A drone's camera gimbal hangs from a yaw motor, and this part reaches back from the motor to the post that carries the rest. The datum is the yaw axis at the motor's lower face: 42 mm across, hollow, with four M2.5 threads on a 20 mm circle. The post is 6 mm thick and 22 mm wide, centred 62 mm behind the axis. Its top end lies 5 mm below the datum, with two M3 threads 13 mm apart. Up to 21 N hangs below in a 3 g landing, centred under the axis. Two thin leads go from the motor to the post. A fixed 6 mm stop pin stands 30 mm ahead of the axis and must end the turn just past 150 degrees each way. 100 a year.

The post must hang square, because any tilt here leans the whole camera. I mill the link from 6061-T6, 6 mm thick, and let shapes locate both neighbours. A rim 3 mm high and 42.1 mm inside centres the motor. The post's end sits in a groove 1 mm deep and 6.05 mm wide, so the two M3 screws only clamp.

The load hangs under the axis, so the joint with the post sees 21 x 62 = 1,300 N mm. Across the screw holes and groove, 15.2 x 5 mm of metal is left, which gives 21 MPa.

The bar is 22 mm wide, like the post. This also sets the stop: bar and pin touch where sin a = (11 + 3) / 30, which is 28 degrees short of half a turn, or 152 degrees.

The leads drop through a 7 mm hole and run in a channel 5 mm wide and 3 mm deep in the underside.

The model, in CadQuery:

```python
"""Yaw link."""

import cadquery as cq

CLEAR = {2: 2.4, 2.5: 2.9, 3: 3.4, 4: 4.5}
LEAD_IN = 0.4  # chamfer at the mouth of a close bore
YOKE_Y = 61
LINK_CHANNEL = 5
LINK_CHANNEL_END = 10
LEAD_HOLE = 7
LARGE_MOTOR = (42, 21, 2.5, 26, 20)
PILOT_PLAY = 0.1
PILOT_DEPTH = 3
KEY_PLAY = 0.05
KEY_DEPTH = 1
LINK_T = 6
LINK_W = 22
LINK_D = 47
LINK_SCREW = 6.5
POST_Y = YOKE_Y + LARGE_MOTOR[1]
YAW_Y = 23  # the yaw axis stands over the centre of mass of all that it turns
POST_AT = POST_Y + LINK_T / 2 - YAW_Y
YAW_LINK_L, POST_SCREWS = POST_AT + LINK_T, [(x, POST_AT) for x in (-LINK_SCREW, LINK_SCREW)]


def motor_pilot():
    """The rim that centres a large motor on z = 0."""
    d = LARGE_MOTOR[0] + PILOT_PLAY
    return (
        cq.Workplane("XZ")
        .polyline([
            (d / 2, 0),
            ((LINK_D - 1) / 2, 0),
            ((LINK_D - 1) / 2, PILOT_DEPTH),
            (d / 2 + LEAD_IN, PILOT_DEPTH),
            (d / 2, PILOT_DEPTH - LEAD_IN),
        ])
        .close()
        .revolve(360, (0, 0), (0, 1))
    )


def motor_link(length, channel, circle):
    """A seat for a gimbal motor at z = 0, on a bar along y with a channel in its back"""
    bar = cq.Workplane("XY").center(0, length / 2).rect(LINK_W, length).extrude(-LINK_T)
    back_channel = (
        cq.Workplane("XY", origin=(0, channel / 2, -LINK_T))
        .slot2D(channel + LINK_CHANNEL, LINK_CHANNEL, 90)
        .extrude(LINK_T / 2)
    )
    corner_y = ((LINK_D / 2) ** 2 - (LINK_W / 2) ** 2) ** 0.5
    return (
        cq.Workplane("XY")
        .circle(LINK_D / 2)
        .extrude(-LINK_T)
        .union(bar)
        .edges("|Z")
        .edges(cq.selectors.BoxSelector(
            (-LINK_W / 2 - 1, corner_y - 1, -LINK_T - 1),
            (LINK_W / 2 + 1, corner_y + 1, 1),
        ))
        .fillet(8)
        .union(motor_pilot())
        .cut(back_channel)
        .copyWorkplane(cq.Workplane("XY"))
        .pushPoints([(0, 0)])
        .hole(LEAD_HOLE)
        .copyWorkplane(cq.Workplane("XY"))
        .polarArray(circle / 2, 45, 360, 4)
        .hole(CLEAR[2.5])
    )


YAW_CHANNEL = POST_AT - LINK_CHANNEL_END


def make_yaw_link():
    # the post's groove
    groove = (
        cq.Workplane("XY", origin=(0, POST_AT, -LINK_T))
        .box(2 * LINK_W, LINK_T + KEY_PLAY, KEY_DEPTH, centered=(True, True, False))
    )
    return (
        motor_link(YAW_LINK_L, YAW_CHANNEL, LARGE_MOTOR[4])
        .cut(groove)
        .copyWorkplane(cq.Workplane("XY"))
        .pushPoints(POST_SCREWS)
        .hole(CLEAR[3])
    )


result = make_yaw_link()
```
